A robot's distance sensor sits in a box that is open at the rear. This part closes the box and keeps two circuit boards on their seats, without glue. Datum: middle of the joint face; z forward into the box, y up.

- Box outline 60.5 x 27.5, corners of radius 2. ST2.2 x 9.5 screws at x ±26, y 3; they should enter the box by 7.5.
- Sensor board, 45 x 20: back at z 20.3.
- Socket board, 36 x 23.1: back at z 14.4. It carries a jack 11.6 high, which leaves through a notch 13.8 wide in the box's 2 mm bottom wall. The notch is open to the joint.
- If the robot hits a wall, 150 N reaches this part through the sensor board.
- 200 a year, indoor use.

Both boards can be held by the same pair of ribs if these are stepped. The inner step ends at 14.4 and presses on the socket board's edges. The outer step passes that board with 0.5 to spare and reaches the sensor board at 20.3.

In a crash the ribs carry 150 N. Over two outer steps of 4 x 18 that is about 1 MPa. The plate passes it on to the screws, 5.5 further out: 75 x 5.5 = 413 N mm on a 4 mm plate, about 6 MPa. The screws sit 3 above the middle of the push, so the cover also levers on its upper edge, 10.75 above them: each screw pulls 75 x 13.75 / 10.75 = 96 N on 7.5 mm of thread. That is about 2 MPa in shear, which PETG bears easily.

The screw heads sink 2 deep, which leaves 2 under them and gives the wanted entry. A small tongue, 2.6 high, fills the notch behind the jack up to a gap of 0.2.

It is printed in PETG on its flat back, so the ribs grow upward without support.

The model, in OpenSCAD:

```openscad
// Sonar cover. Origin: the middle of its joint face. Two stepped ribs keep module (the sensor board) and socket board on their seats, and take a knock on the sensor.

$fn = 96;

SIDES = [1, -1];  // left, right
TAP_HOLE = 2.5;
TAP_WELL = 4.6;
WALL = 2;  // printed shells
PLAY = 0.3;  // printed seats, a side
BOARD_T = 1.6;
JACK_W = 13.2;
JACK_H = 11.6;
SONAR_W = 60.5;
SONAR_H = 27.5;
SONAR_R = 2;
SONAR_FRONT = 5.4;
SONAR_SEAM = -25.5;
SONAR_COVER_T = 4;
EYE_L = 12;
EYE_PROUD = 3;
MODULE_H = 20;
MODULE_Z = SONAR_FRONT + EYE_PROUD - EYE_L;
MODULE_POST = [20.5, 8];
SOCKET_W = 36;
SOCKET_Z = -9.5;
SONAR_SCREW = [26, 3];

CHAMFER = 0.5;
board = SOCKET_Z - BOARD_T - SONAR_SEAM;
eps = 0.01;

module pair(x, y) {
    for (s = SIDES) translate([s * x, y, 0]) children();
}

module rounded_rectangle(w, h, r) {
    offset(r = r) square([w - 2 * r, h - 2 * r], center = true);
}

module plate() {
    hull()
        for (y = [-1, 1] * (SONAR_H / 2 - SONAR_R))
            pair(SONAR_W / 2 - SONAR_R, y) {
                translate([0, 0, -SONAR_COVER_T])
                    cylinder(h = CHAMFER, r1 = SONAR_R - CHAMFER, r2 = SONAR_R);
                translate([0, 0, CHAMFER - SONAR_COVER_T])
                    cylinder(h = SONAR_COVER_T - CHAMFER, r = SONAR_R);
            }
}

module screw_hole() {
    translate([0, 0, -SONAR_COVER_T - eps]) {
        cylinder(h = SONAR_COVER_T + 2 * eps, d = TAP_HOLE);
        cylinder(h = SONAR_COVER_T - WALL + eps, d = TAP_WELL);
    }
}

difference() {
    union() {
        plate();
        for (rib = [[MODULE_POST[0], MODULE_Z - BOARD_T - SONAR_SEAM], [SOCKET_W / 2, board]])
            pair(rib[0], 0)
                linear_extrude(rib[1]) rounded_rectangle(4, MODULE_H - 2, 1);
        // a tongue closes the notch behind the jack
        translate([-(JACK_W + PLAY) / 2, -SONAR_H / 2, 0])
            cube([JACK_W + PLAY, WALL, board - JACK_H - 0.2]);
    }
    pair(SONAR_SCREW[0], SONAR_SCREW[1]) screw_hole();
}
```
